- Lifts closed pails by the lid on a robot's gripper.
- Lid: flat over 330 mm.
- Seal: a self-adhesive foam ring, 276 inside, 304 outside, 32 high. It should be squeezed by a bit over a third, and no further.
- Datum: centre of the head's top, x forward. It hangs from three spacers, 70 across, on a 250 circle, the first at 0°. Their M10 screws come from below, with 2 mm sealing washers.
- Vacuum hose: M16 fitting, 12 mm of thread, at x 55, y −95.
- An ejector beside it leaves 169 mm from the centre toward the rear.
- Vacuum 0.6 bar; pails of up to 35 kg, doubled for acceleration.
- Light, washable. 1,000 a year.

Foam that is crushed flat soon stops springing back, so the head itself has to limit the squeeze. I set the 32 mm ring in a recess 20 mm deep. When the outer rim lands on the lid, the foam has given 12 mm, or 38%.

The rim is 8 mm wide, which makes the head 320 mm across: inside the lid's flat, and 9 mm clear of the ejector. Screw heads and washers take 12 mm of the recess and can't touch the lid.

The floor is 16 mm thick, enough for the M16 fitting's whole thread, and vacuum hardly bends it. Inside the foam, 59,800 mm² at 0.06 MPa pulls 3.6 kN, against 0.7 kN for a 35 kg pail at 2 g.

The shape is round, so I turn it from 6061-T6, which keeps it near 4 kg, then drill it in a jig. Left bare, it stands water and mild cleaners, but not strong alkalis.

The part in build123d (millimetres):

```python
"""Suction head."""

import math
from typing import NamedTuple
from build123d import *

STOCK = 4
LEAD_IN = 0.8
PITCH = {3: 0.5, 4: 0.7, 5: 0.8, 6: 1, 8: 1.25, 10: 1.5, 12: 1.75, 16: 2, 20: 2.5, 24: 3}
CLEARANCE = {4: 4.5, 5: 5.5, 6: 6.6, 8: 9, 10: 11, 12: 13.5, 16: 17.5, 20: 22}


class Pattern(NamedTuple):
    """Screws on a circle."""

    circle: float
    count: int
    thread: int
    first: float = 0

    @property
    def spots(self):
        return [polar(self.circle / 2, self.first + 360 * k / self.count) for k in range(self.count)]


class Seat(NamedTuple):
    """A machined face with its bore. The plane lies in the face and looks out of it."""

    plane: Plane
    face: float  # diameter that is faced
    steps: tuple = ()  # (diameter, depth), the widest first
    cored: float = 0  # diameter of the cast hole
    stock: float = STOCK


class Holes(NamedTuple):
    """Drilled holes; tapped ones give the thread and its depth."""

    plane: Plane
    spots: list
    d: float
    depth: float
    tapped: bool = False
    through: bool = False


def polar(radius, angle):
    return radius * math.cos(math.radians(angle)), radius * math.sin(math.radians(angle))


HEAD = 320
HEAD_HEIGHT = 36
HEAD_SCREWS = Pattern(250, 3, 10)
HEAD_LIP = (276, 304, 12)


def level(z, way=1, at=(0, 0)):
    """The plane at z through the point at = (x, y); it looks up (1) or down (-1)."""
    return Plane((*at, z), x_dir=(1, 0, 0), z_dir=(0, 0, way))


def belt(circles):
    """The outline that runs anticlockwise round circles (u, v, r), like a belt; a negative r is a hollow."""
    normals = [math.atan2(b[1] - a[1], b[0] - a[0]) - math.acos((a[2] - b[2]) / math.dist(a[:2], b[:2])) for a, b in zip(circles, circles[1:] + circles[:1])]
    rim = lambda circle, angle: Vector(circle[0] + circle[2] * math.cos(angle), circle[1] + circle[2] * math.sin(angle))
    edges = []
    for k, circle in enumerate(circles):
        before, after = normals[k - 1], normals[k]
        if circle[2]:
            turn = (after - before) % math.tau - math.tau * (circle[2] < 0)
            edges.append(Edge.make_three_point_arc(rim(circle, before), rim(circle, before + turn / 2), rim(circle, after)))
        edges.append(Edge.make_line(rim(circle, after), rim(circles[(k + 1) % len(circles)], after)))
    return Face(Wire(edges))


def outline(points):
    """The outline through corners (u, v) or (u, v, radius)."""
    points = [p for k, p in enumerate(points) if p[:2] != points[k - 1][:2]]
    if sum(a[0] * b[1] - b[0] * a[1] for a, b in zip(points, points[1:] + points[:1])) < 0:
        points = points[::-1]
    circles = []
    for before, corner, after in zip(points[-1:] + points, points, points[1:] + points[:1]):
        centre, radius = Vector(corner[:2]), corner[2] if len(corner) > 2 else 0
        if radius:
            a, b = (Vector(before[:2]) - centre).normalized(), (Vector(after[:2]) - centre).normalized()
            centre += (a + b).normalized() * (radius / math.sin(math.radians(a.get_angle(b)) / 2))
            radius = math.copysign(radius, b.cross(a).Z)
        circles.append((centre.X, centre.Y, radius))
    return belt(circles)


def turned(profile, plane=Plane.XY):
    """A profile of corners (r, z) revolved about the plane's axis."""
    with BuildPart() as body:
        revolve(Plane(plane.origin, plane.x_dir, -plane.y_dir) * outline(profile), Axis(plane.origin, plane.z_dir))
    return body.part


def pin(diameter, plane, low, high):
    return Solid.make_cylinder(diameter / 2, high - low, plane.offset(low))


def tap_drill(thread):
    return round((thread - PITCH[thread]) * 10 - 0.01) / 10 if thread != 8 else 6.8


def machined(features):
    """What the cutters take from the part."""
    cuts = []
    for feature in features:
        if isinstance(feature, Seat):
            if feature.face:
                cuts.append(pin(feature.face, feature.plane, 0, feature.stock + 1))
            if feature.steps:
                mouth, top = feature.steps[0][0] / 2, 0
                profile = [(0, 1), (mouth + LEAD_IN + 1, 1), (mouth, -LEAD_IN)]
                for k, (diameter, depth) in enumerate(feature.steps):
                    profile += [(diameter / 2, -top), (diameter / 2, -depth)][k == 0:]
                    top = depth
                cuts.append(turned([*profile, (0, -top)], feature.plane))
        else:
            radius, depth = feature.d / 2, feature.depth
            profile = [(0, 2), (radius, 2), (radius, -depth), (0, -depth)]
            if feature.tapped and not feature.through:
                core, floor = tap_drill(feature.d) / 2, -depth - 3 * PITCH[feature.d]
                profile[-1:] = [(core, -depth), (core, floor), (0, floor - core * math.tan(math.radians(20)))]
            hole = turned(profile)
            cuts += [feature.plane.location * Pos(spot) * hole for spot in feature.spots]
    return cuts


def cut(solids):
    """Takes solids from the part that is being built; those that overlap each other go one by one."""
    batch = []
    for solid in [*solids, None]:
        if batch and (solid is None or any(solid.bounding_box(optimal=False).overlaps(other.bounding_box(optimal=False)) for other in batch)):
            add(batch, mode=Mode.SUBTRACT)
            batch = []
        batch.append(solid)


def shaft(profile, *holes):
    with BuildPart() as body:
        with BuildSketch(Plane.XZ):
            add(outline(profile))
        revolve(axis=Axis.Z)
        cut(machined(holes))
    return body.part


HEAD_RECESS = 20  # the head's rim stops the foam at a squeeze of 38%
HEAD_PROFILE = [(0, 0), (HEAD / 2 - 2, 0), (HEAD / 2, -2), (HEAD / 2, 1 - HEAD_HEIGHT), (HEAD / 2 - 1, -HEAD_HEIGHT), (HEAD_LIP[1] / 2, -HEAD_HEIGHT), (HEAD_LIP[1] / 2, HEAD_RECESS - HEAD_HEIGHT), (0, HEAD_RECESS - HEAD_HEIGHT)]
HEAD_PORT = polar(110, -60)
HEAD_CUTS = {"holes": Holes(level(0), HEAD_SCREWS.spots, CLEARANCE[10], HEAD_HEIGHT - HEAD_RECESS + 1, through=True), "port": Holes(level(0), [HEAD_PORT], 16, HEAD_HEIGHT - HEAD_RECESS + 1, True, True)}

result = shaft(HEAD_PROFILE, *HEAD_CUTS.values())
```
